We need a block that feeds four hydraulic valves in a robot's turret, 24 a year.

The valves are ISO 4401 size 03, 46 mm wide, and stand side by side with their coils upright. The block's back rests on a 10 mm steel wall. Take its middle on that wall as datum, with y along the row. There is room for 300 mm in y, 110 mm in height and 90 mm out from the wall.

Pressure and return pass through from end to end, since two such blocks are linked. They use G1/2 fittings with 30 mm bodies. Each valve has two working lines with G3/8 fittings, which must be reached from above and below. Oil comes at 207 bar and up to 90 L/min, and the valves' fronts must stay free for their screws.

Flow sets the two main galleries. 90 L/min through Ø19 runs at 5.3 m/s, which is acceptable for so short a way. They are drilled from both ends, 54 mm apart, and tapped G1/2 at each mouth.

The valves stand 55 mm apart, which leaves 9 mm between their bodies and makes the block 240 long, 75 deep and 90 high. Straight drillings lead each valve's A and B ports to G3/8 outlets below and above it. Slanted ones join P and T to the galleries, so no cross-drilling has to be plugged.

Between a gallery and the nearest B drilling 3.8 mm of wall remains. 207 bar then gives about 20.7 × 19 / (2 × 3.8) = 52 MPa, low for ductile iron. Continuous-cast bar is sound and drills freely, so I saw it to length and face the five sides that have ports. Two M10 threads in the back, between the valve stations, hold it to the wall.

CAD program (CadQuery, mm):

```python
"""Manifold."""

import cadquery as cq

G38 = (16.7, 1.34)
G12 = (21, 1.81)

MANIFOLD, STATIONS, GALLERY_D, GALLERY_X, GALLERY_Z, OUTLET_X = (75, 240, 90), (-82.5, -27.5, 27.5, 82.5), 19, -39, 27, -17
MANIFOLD_SCREWS = [(-55, 0), (55, 0)]
MANIFOLD_TAP = (10, 21)  # diameter, depth
VALVE_BOLTS = [(-15.5, -20.25), (15.5, -20.25), (-16.25, 20.25), (16.25, 20.25)]  # ISO 4401 size 03
VALVE_TAP = (5, 11)
VALVE_A, VALVE_B, VALVE_P, VALVE_T = (0, -7.55), (0, 9.95), (10.4, 1.25), (-10.4, 1.25)
OUTLETS = [(OUTLET_X, y) for y in STATIONS]
INLETS = [(GALLERY_X, z) for z in (GALLERY_Z, -GALLERY_Z)]

depth, length, height = MANIFOLD
part = cq.Workplane("XY").box(depth, length, height).translate((-depth / 2, 0, 0))

# galleries, end to end
part = part.cut(cq.Workplane("XZ").pushPoints(INLETS).circle(GALLERY_D / 2).extrude(length / 2, both=True))

for way in (-1, 1):
    end = cq.Workplane("XZ").workplane(offset=way * length / 2)
    part = part.cut(end.pushPoints(INLETS).circle(G12[0] / 2).extrude(-way * 20))

    side = cq.Workplane("XY").workplane(offset=way * height / 2)
    part = part.cut(side.pushPoints(OUTLETS).circle(G38[0] / 2).extrude(-way * 17))
    part = part.cut(side.pushPoints(OUTLETS).circle(9 / 2).extrude(-way * (height / 2 - 6)))

for y in STATIONS:
    valve = cq.Plane(origin=(-depth, y, 0), xDir=(0, -1, 0), normal=(-1, 0, 0))
    part = part.cut(cq.Workplane(valve).pushPoints(VALVE_BOLTS).circle(VALVE_TAP[0] / 2).extrude(-VALVE_TAP[1]))
    part = part.cut(
        cq.Workplane(valve).pushPoints([VALVE_A, VALVE_B]).circle(7.5 / 2).extrude(-(depth + OUTLET_X + 2))
    )
    # slanted drillings to the galleries
    for port, way in ((VALVE_P, 1), (VALVE_T, -1)):
        part = part.cut(
            cq.Workplane(valve)
            .transformed(offset=(port[0], port[1], 0), rotate=(36 * way, 0, 0))
            .workplane(offset=4)
            .circle(7 / 2)
            .extrude(-48)
        )

part = part.cut(cq.Workplane("YZ").pushPoints(MANIFOLD_SCREWS).circle(MANIFOLD_TAP[0] / 2).extrude(-MANIFOLD_TAP[1]))

result = part
```
